A sprayer tank that is lifted out of its drone has to stand by itself on the ground. It needs a foot under each corner of its narrow lower part; design the one for the right rear corner, which also serves the left front one when turned half round. From the tank's middle, the flat corner underside runs from 32 to 83 mm sideways and from 46 to 74 mm back, with its outer corner cut off at 45°. A sump hangs down inside those limits, and its drain cap ends 39 mm below the underside. Pilot holes for 2.9 mm tapping screws, 9 mm deep, are at 46 / 61 and 60 / 57 mm (sideways / back). A full tank weighs 110 N and may come down on one foot. Crop chemicals run over it. 6,000 a year.

The foot must hold the drain cap off the ground, so it is 42 mm high, 3 mm more than the cap's reach. Its plan fills the corner from 37 to 81 mm sideways and 49 to 73 mm back, clear of the sump and just inside the tank's edge, with the same cut corner. That puts the support as far out as the tank allows.

It is a hollow block, open at the bottom, with 2.2 mm walls and a 2.5 mm top. Only the wall across the cut corner is thicker: it grows from 2.2 to 3.4 mm toward the tank's side. The open bottom saves material and lets a screwdriver reach the two screws, whose heads bear on the inside of the top through 3.3 mm holes. A 9.5 mm screw then goes 7 mm into the tank.

The walls have about 270 mm² of section, so the whole 110 N on one foot is 0.4 MPa. Strength isn't the issue; chemicals and knocks are, and PP stands both. It is injection moulded and draws straight out along its height, with no slides.

CAD program (CadQuery, mm):

```python
"""Right tank foot."""

import cadquery as cq

DRAFT = 0.6  # degrees, on every moulded wall
FOOT_HEIGHT, FOOT_SCREWS = 42, ((46, 61), (60, 57))

FOOT_PLAN = [(37, 49), (81, 49), (81, 51), (59, 73), (37, 73)]

cavity = (
    cq.Workplane("XY", origin=(0, 0, -FOOT_HEIGHT))
    .polyline(FOOT_PLAN[:2] + FOOT_PLAN[3:])
    .close()
    .offset2D(-2.2, "intersection")
    .extrude(FOOT_HEIGHT - 2.5, taper=DRAFT)
)

foot = (
    cq.Workplane("XY", origin=(0, 0, -FOOT_HEIGHT))
    .polyline(FOOT_PLAN)
    .close()
    .extrude(FOOT_HEIGHT, taper=DRAFT)
    .cut(cavity)
    .copyWorkplane(cq.Workplane("XY"))
    .pushPoints(FOOT_SCREWS)
    .hole(2 * 1.65)
)

result = foot
```
